A motor's shaft turns at 3000 rpm and delivers up to 3.84 N m through a clamping coupling on a plain 12 h6 end, which may stand up to 35 mm out. All positions run rearwards from the mounting face. The coupling end carries 75 N sideways at −20 mm and 15 N of thrust. Bearings sit from −1 to 8 mm (15 bore, bonded) and from 111.5 to 119.5 mm (10 bore). The magnet core has a 17 mm bore and lies, with its end discs, from 14.5 to 104.5 mm. It is slid on and bonded, and driven by two 4 × 4 × 14 keys centred at 38.5 and 80.5 mm. At the tail, a ring magnet with a 6 mm D bore, its flat 2.5 mm from the axis and in line with the keys, lies from 129 to 134 mm and is clamped by an M3 screw. 20,000 a year.

The coupling sets the output at 12 mm, and that is ample. At the weakest loaded section, an 11.7 mm grinding relief, the side load gives 9 MPa in bending and the peak torque 12 MPa in shear. C45 bar needs no hardening for that.

The diameters fall from a 20 mm collar toward both ends, so everything slides on from its own side. The collar is the stop for the front bearing and for the core. The core seat is ground to 16.97 mm, which leaves 0.03 mm for the bonding compound. The journals are ground 0.005 mm over size for a press fit, and the front one has a shallow groove for compound.

Keyways and tail flat are milled in one set-up, which keeps them in line. The keys stand out on one side only, so a third, empty slot 22 mm long between them offsets their imbalance. The tail stops 0.3 mm short of the magnet's rear face, so the screw clamps the magnet and not the shaft.

The model, in build123d:

```python
"""Shaft."""

import math
from build123d import *

FRONT_L = 11
SHELL_L = 93
REAR_L = 16
SCREW_D = 3
SCREW_CORE = 2.5
LEAD_IN = 0.4  # chamfer where a step drops to a smaller one; a low step gets half
FRONT_BEARING = (15, 32, 9)  # 6002: bore, outside, width
FRONT_BEARING_Z = -1
REAR_BEARING = (10, 26, 8)  # 6000
REAR_BOSS_START = 7
WAVE_H = 1.4
SHIM_T = 0.5
REAR_SEAT_DEPTH = 0.5 + REAR_BEARING[2] + WAVE_H + SHIM_T
POST_H = 6
SHEETS = 168
SHEET_T = 0.5
STACK_L, STACK_Z = SHEETS * SHEET_T, 17.5  # the magnet core between its end discs: length and start
BOARD_T = 1.6
SHAFT_D, SHAFT_OUT, SHAFT_CHAMFER = 12, 31, 0.5  # output 12 h6
CENTRE_D = 2.5  # centre hole
JOURNAL_FIT = 0.005  # k5
GLUE_GROOVE = (3, 0.05)  # width and depth: it carries retaining compound under the front bearing
GROUND_STEPS, RUN_OUT = (0, 1, 3, 5), (1, 0.15)  # output, journals and core seat; width and depth of their reliefs
COLLAR_D, BACK_D, NECK_D = 20, 14, 9  # the collar is the shoulder of the front bearing and of the rotor's stack
CORE_BORE, SLIP_FIT = 17, 0.03  # core and discs slide on in retaining compound
KEY_W = 4
KEY_L = 14
KEY_DEPTH = 2.5
BALANCE_SLOT_L = 22  # an empty keyway between the keys offsets what they stand out of the shaft
DISC_T = 3
SENSOR_MAGNET, TAIL_FLAT = (6, 18, 5), 2.5  # bore, outside, width; its flat, from the axis, is in line with the keys
TAIL_THREAD, TAIL_DRILL, TAIL_CENTRE_D = 8, 10, 3.6  # tapped centre hole
SHELL_Z = FRONT_L
REAR_Z = SHELL_Z + SHELL_L
COVER_Z = REAR_Z + REAR_L
STACK_END = STACK_Z + STACK_L
CIRCLIP_Z = FRONT_BEARING_Z + FRONT_BEARING[2]
SHIM_Z = REAR_Z + REAR_BOSS_START + REAR_SEAT_DEPTH - SHIM_T
REAR_BEARING_Z = SHIM_Z - WAVE_H - REAR_BEARING[2]
COLLAR_END = STACK_Z - DISC_T
KEY_Z = [STACK_Z + STACK_L / 4, STACK_END - STACK_L / 4]  # the middle of each key
BALANCE_SLOT_Z = STACK_Z + STACK_L / 2
HALL_BOARD_Z = COVER_Z + POST_H
HALL_Z = HALL_BOARD_Z + BOARD_T
SENSOR_MAGNET_Z = HALL_Z + 1.4
TAIL_END = SENSOR_MAGNET_Z + SENSOR_MAGNET[2] - 0.3  # short of the magnet's face, so that the screw clamps it


def shaft_steps():
    """Diameter and end of each step, from the output end on; the shaft's origin is at the mounting face, and z runs rearwards."""
    return [(SHAFT_D - 0.005, FRONT_BEARING_Z - 1), (FRONT_BEARING[0] + JOURNAL_FIT, CIRCLIP_Z), (COLLAR_D, COLLAR_END), (CORE_BORE - SLIP_FIT, STACK_END + DISC_T + 1),
            (BACK_D, REAR_BEARING_Z), (REAR_BEARING[0] + JOURNAL_FIT, REAR_BEARING_Z + REAR_BEARING[2] + 0.5),
            (NECK_D, SENSOR_MAGNET_Z), (SENSOR_MAGNET[0] - SLIP_FIT, TAIL_END)]


def shaft_contour(steps):
    """The half section of these steps, with a chamfer on each outer corner."""
    start, points = -SHAFT_OUT, []
    sizes = [0, *(d for d, _ in steps), 0]
    for k, (d, end) in enumerate(steps):
        r = d / 2
        before, after = (SHAFT_CHAMFER if not other else LEAD_IN if d - other > 1.5 else LEAD_IN / 2 * (d > other) for other in (sizes[k], sizes[k + 2]))
        points += [(r - before, start), (r, start + before)] if before else [(r, start)]
        points += [(r, end - after), (r - after, end)] if after else [(r, end)]
        start = end
    return points


def shaft_reliefs():
    """The grinding wheel's run-out where a ground step meets its shoulder, as (diameter, z at its front edge)."""
    steps = shaft_steps()
    return [(steps[k][0] - 2 * RUN_OUT[1], steps[k][1] - RUN_OUT[0] if steps[k][1] <= STACK_Z else steps[k - 1][1]) for k in GROUND_STEPS]


GLUE_GROOVE_Z = FRONT_BEARING_Z + (FRONT_BEARING[2] - GLUE_GROOVE[0]) / 2  # its front edge
KEY_FLOOR = (CORE_BORE - SLIP_FIT) / 2 - KEY_DEPTH  # from the axis
FLAT_Z = SENSOR_MAGNET_Z - 0.5  # the flat runs past the magnet's shoulder

slope = math.tan(math.radians(30))  # of the centre holes
with BuildPart() as shaft:
    with BuildSketch(Plane.XZ):
        Polygon((0, CENTRE_D / 2 / slope - SHAFT_OUT), (CENTRE_D / 2, -SHAFT_OUT), *shaft_contour(shaft_steps()),
                (TAIL_CENTRE_D / 2, TAIL_END), (0, TAIL_END - TAIL_CENTRE_D / 2 / slope), align=None)
        with Locations(*[(d / 2, z) for d, z in shaft_reliefs()]):
            Rectangle(1, RUN_OUT[0], align=(Align.MIN, Align.MIN), mode=Mode.SUBTRACT)
        with Locations((FRONT_BEARING[0] / 2 - GLUE_GROOVE[1], GLUE_GROOVE_Z)):
            Rectangle(1, GLUE_GROOVE[0], align=(Align.MIN, Align.MIN), mode=Mode.SUBTRACT)
    revolve(axis=Axis.Z)
    with Locations((0, 0, TAIL_END)):  # for the sensor magnet's screw
        Hole(SCREW_CORE / 2, TAIL_DRILL)
        Hole(SCREW_D / 2, TAIL_THREAD)
    with BuildSketch(Plane.YZ.offset(KEY_FLOOR)):  # keyways and balance slot
        with Locations(*[(0, z) for z in KEY_Z]):
            SlotOverall(KEY_L, KEY_W, rotation=90)
        with Locations((0, BALANCE_SLOT_Z)):
            SlotOverall(BALANCE_SLOT_L, KEY_W, rotation=90)
    extrude(amount=KEY_DEPTH, mode=Mode.SUBTRACT)
    with Locations((TAIL_FLAT, 0, FLAT_Z)):
        Box(NECK_D, NECK_D, TAIL_END - FLAT_Z, align=(Align.MIN, Align.CENTER, Align.MIN), mode=Mode.SUBTRACT)

result = shaft.part
```
